- Job: joins a sprayer's control panel to the end of the tube that holds it out.
- Tube: 31.75 mm square, level, its end cut square. Its top is 64 mm above the panel's centre, which is the datum.
- Panel: a flat steel back, held by four M8 bolts at 38 mm left and right and 38 mm above and below the datum. The bolts need a socket from the tube's side.
- Load: 11 kg with its centre 120 mm ahead of the joint; 1.5 times that on rough ground.
- Weather and chemical drips.
- 400 a year.

The panel tries to peel away from the tube's end with 108 N × 0.12 m = 13 Nm. The plate is 102 mm wide, but the moment passes into a tube of 31.75 mm, so only a strip of that width is counted. At 5 mm thick it has 132 mm³, so it stands at 98 MPa, or 147 MPa on rough ground. Mild steel S235 will do.

The plate runs from 57 mm below the datum to just above the tube, which covers all four bolts. Its top edge folds back over the tube as a 57 mm leg, which stiffens the plate. The leg sits 5 mm above the tube, equal to the bend's inside radius, so the tube's whole end lands on flat plate. That gap is too narrow for a welding torch, so the tube is welded along both sides and underneath, and the seam on top is sealed after coating. Two welds with a 2 mm throat, counted over only 24 mm of each side, have 2 × 2 × 24² / 6 = 384 mm³. They stand at 34 MPa, or 51 MPa on rough ground, which is ample. The leg also has two 9 mm holes.

The bolt holes lie well outside the tube, with room for weld and socket. It is laser cut, folded once, and coated with the tube.

The part in FreeCAD (millimetres):

```python
"""Stem head."""

import math

import FreeCAD as App
import Part
from FreeCAD import Vector

PLATE = 5
THICK = 6
HOLE = {6: 6.6, 8: 9, 10: 11, 12: 13.5}
STEM = 31.75
STEM_Z = 1667
HEAD_W = 102
HEAD_LEG = 57
HEAD_HOLE = (28.5, 37)
PANEL_Z = 1635
PANEL_BOLT = 38


def pair(x, y=0):
    return [(x, y), (-x, y)]


HEAD_BOLTS = [q for z in (PANEL_BOLT, -PANEL_BOLT) for q in pair(PANEL_BOLT, z)]

top = STEM_Z + STEM - PANEL_Z + 1.5 * PLATE
bend = top - 1.5 * PLATE  # height at which the bend starts


def point(y, z):
    return Vector(-HEAD_W / 2, y, z)


def bend_middle(radius):
    d = radius * math.sqrt(0.5)
    return point(PLATE - d, bend + d)


back_foot = point(-PLATE, -HEAD_LEG)
back_bend = point(-PLATE, bend)
upper_bend = point(PLATE, top + PLATE / 2)
upper_end = point(HEAD_LEG, top + PLATE / 2)
lower_end = point(HEAD_LEG, top - PLATE / 2)
lower_bend = point(PLATE, top - PLATE / 2)
front_bend = point(0, bend)
front_foot = point(0, -HEAD_LEG)

profile = Part.Wire(
    [
        Part.LineSegment(back_foot, back_bend).toShape(),
        Part.Arc(back_bend, bend_middle(2 * PLATE), upper_bend).toShape(),
        Part.LineSegment(upper_bend, upper_end).toShape(),
        Part.LineSegment(upper_end, lower_end).toShape(),
        Part.LineSegment(lower_end, lower_bend).toShape(),
        Part.Arc(lower_bend, bend_middle(PLATE), front_bend).toShape(),
        Part.LineSegment(front_bend, front_foot).toShape(),
        Part.LineSegment(front_foot, back_foot).toShape(),
    ]
)
plate = Part.Face(profile).extrude(Vector(HEAD_W, 0, 0))

panel_holes = [
    Part.makeCylinder(HOLE[8] / 2, 2 * THICK, Vector(x, -THICK, z), Vector(0, 1, 0))
    for x, z in HEAD_BOLTS
]
head_holes = [
    Part.makeCylinder(HOLE[8] / 2, 2 * THICK, Vector(x, y, top - THICK))
    for x, y in pair(*HEAD_HOLE)
]

result = plate.cut(panel_holes + head_holes)
Part.show(result)
```
